A drone's camera plate hangs on four wire-rope isolators. In each, one rope winds between a bar above and this bar, which stands on the camera plate. Datum: the plate's upper face, midway between this bar's two screws.

- Two M3 countersunk screws come up through the 2.5 mm plate, 23 mm apart and 8 mm long.
- The rope is stainless, 1.5 mm thick, and crosses this bar twice, at 3 mm either side of the middle, square to the line of the screws. It must be gripped at each crossing and stay adjustable until the isolator is set.
- In the upper bar the rope's centre is 18.5 mm above the datum, and the loop needs 14 mm between centres.
- The upper bar's underside is at 15 mm; leave at least 5 mm free below it.
- Load: 1.5 kg of camera at 3 g, hung 9 mm off the middle of four isolators that stand 48 mm apart, so up to 15 N each.
- 120 a year.

Fifteen newtons is little, so the threads and the rope's grip set the size. An 8 mm square aluminium bar, sawn 30 mm long, needs only drilling and tapping. It leaves 7 mm free under the upper bar.

The rope runs through two 1.7 mm cross holes, 4.5 mm above the plate, which gives the 14 mm loop. A set screw in the bar's underside clamps it at each crossing. The rope can be drawn to length first, and once the bar is on its plate the set screws are covered.

Their holes are tapped 5.2 mm deep, past the rope's middle. A shorter thread would stop the screw before it pressed the rope flat. The drilling ends at 6 mm and leaves 2 mm of metal above.

The two mounting holes are tapped M3 right through, 23 mm apart, and the screws engage 5.5 mm. They stand 8.5 mm from the rope holes, so the threads stay well apart.

CAD program (build123d, mm):

```python
"""Lower bar."""

from build123d import *

M3 = 3
M3_CORE = 2.5
BAR_L, BAR_W, BAR_H, BAR_SCREWS = 30, 8, 8, 23
ROPE_HOLE = 1.7
ROPE_PITCH = 6
ROPE_DEPTH = 4.5
ROPE_PASSES = [k * ROPE_PITCH / 2 for k in range(-2, 3)]  # through the upper and the lower bar in turn
LOWER_ROPES = ROPE_PASSES[1::2]
GRUB_TAP, GRUB_DRILL = 5.2, 6  # the thread runs on past the rope's middle, so that the set screws flatten it
BOTTOM = (Align.CENTER, Align.CENTER, Align.MIN)
ropes = LOWER_ROPES

with BuildPart() as bar:
    Box(BAR_W, BAR_L, BAR_H, align=BOTTOM)
    with GridLocations(0, BAR_SCREWS, 1, 2):
        Hole(M3 / 2)
    with Locations(*[(0, y) for y in ropes]):
        Cylinder(M3 / 2, GRUB_TAP, align=BOTTOM, mode=Mode.SUBTRACT)
        Cylinder(M3_CORE / 2, GRUB_DRILL, align=BOTTOM, mode=Mode.SUBTRACT)
    with Locations(Plane.YZ), Locations(*[(y, ROPE_DEPTH) for y in ropes]):
        Hole(ROPE_HOLE / 2)

result = bar.part
```
